- Job: one of seven vertical bars in the side door of a dog crate; it keeps the dog in and lets air through.
- Datum: the bar's middle.
- Door rails 15 mm thick lie above and below. Their arched edges are farthest from the datum at the crown, over the middle bar: 211.5 mm. At the outermost bars they are 201 mm from it. Blind bores, drilled to suit the bar up to 6 mm wide, end at 228 mm. The bar is glued in.
- Two 4 mm steel cross wires pass at 100 mm above and below, and are resistance-welded to it.
- Bars stand 50 mm apart; a 55 mm ball must not pass, even when pressed.
- Load: 100 N from a leaning dog, half of a 200 N push.
- Licked, chewed and wiped.
- 70,000 a year.

At 100 N in the middle of 423 mm, a 4 mm bar acting alone as a beam would see 1,680 MPa. No low-carbon wire bears that, so the bar relies on the cross wires to share the load and on its glued ends to let it pull in tension.

That calls for strong wire that still welds: low-carbon C10C left hard from drawing, which yields at about 600 MPa. The assembled grille is to be tested.

The bar is 453 mm long. That puts 15 mm into each rail at the arch's crown and leaves 1.5 mm at the bottom of each bore for glue. A 0.8 mm chamfer leads the ends in. At 4 mm thick the clear gap is 46 mm. Black paint goes on after welding.

The part in OpenSCAD (millimetres):

```openscad
// Side door upright, centred on the origin; its height runs along Y.

$fn = 96;

OPEN_H = 502;
BOARD = 15;
SIDE_H = OPEN_H + BOARD;
GAP = 2;
ARCH_WAIST = 45;
SIDE_DOOR_H = SIDE_H - 2 * GAP;
WIRE = 4;
WIRE_SEAT = 15;
WIRE_POINT = 0.8; // chamfer that leads a wire into its bore
opening = SIDE_DOOR_H - 2 * ARCH_WAIST;

module pointed_wire(length) {
    hull() {
        cylinder(h = length, d = WIRE - 2 * WIRE_POINT, center = true);
        cylinder(h = length - 2 * WIRE_POINT, d = WIRE, center = true);
    }
}

rotate([90, 0, 0])
    pointed_wire(opening + 2 * WIRE_SEAT);
```
